This piece joins a weight bench's front column to its foot plate. Measured from the floor and the column's centre line, the column is a vertical 75 × 50 mm box section (75 across the bench) whose lower end is cut 17° off square, facing down and forward, with the cut's middle 192 mm up. The foot plate's top is 10 mm up; the plate is 100 mm long, 190 mm wide and centred 119 mm ahead. A 25 mm pivot sleeve, 84 mm long, is welded across the piece's front with its axis 42 mm up and 146 mm ahead. The floor pushes up with as much as 4.2 kN when only the backrest is loaded. With only the seat loaded it pushes with 5.6 kN, while the sleeve takes 5.1 kN down. The bench stands in a sweaty gym, and 2,000 are needed a year.

The leg has to meet the column without a step, so I carry on its outside section: 75 × 50 mm stock box tube, 3 mm wall, in S355. The tube leans 34° forward from the vertical. That puts its front face exactly against the sleeve, because 25 mm of half depth and 12.5 mm of sleeve radius make up the 37.5 mm between the two axes.

The upper end is mitred at 17°, half the knee's angle, so both cut faces have the same outline. The lower end is cut at 34° and lies flat on the foot plate; its 60 mm long footprint stays inside the plate's 100 mm. The centre line is 182 / cos 34° = 219.5 mm long.

Backrest load bends the knee most: 4.2 kN × 119 mm = 500 Nm, about 45 MPa. Two saw cuts make the piece, and it is powder coated after welding.

The model, in CadQuery:

```python
"""Lower leg. x runs down its centre line from the middle of the upper cut, 192 mm above the floor; z points square out of its front face."""

from math import cos, radians, tan
import cadquery as cq

FRAME_TUBE = (75, 50, 3, 5)
PLATE = 5
FRONT_SOLE = 5
KNEE_Z, KNEE_ANGLE = 192, 34

w, h, wall, radius = FRAME_TUBE
start, end = 0, (KNEE_Z - FRONT_SOLE - PLATE) / cos(radians(KNEE_ANGLE))
start_bevel, end_bevel = KNEE_ANGLE / 2, KNEE_ANGLE

start_slope = h * tan(radians(start_bevel))
end_slope = h * tan(radians(end_bevel))

bore = (
    cq.Workplane("YZ", origin=(start - h, 0, 0))
    .rect(w - 2 * wall, h - 2 * wall)
    .extrude(end - start + 2 * h)
    .edges("|X")
    .fillet(radius - wall)
)
side_view = (
    cq.Workplane("XZ")
    .polyline([
        (start - start_slope, -h),
        (end - end_slope, -h),
        (end + end_slope, h),
        (start + start_slope, h),
    ])
    .close()
    .extrude(w, both=True)
)
tube = (
    cq.Workplane("YZ", origin=(start - h, 0, 0))
    .rect(w, h)
    .extrude(end - start + 2 * h)
    .edges("|X")
    .fillet(radius)
    .cut(bore)
    .intersect(side_view)
)

result = tube
```
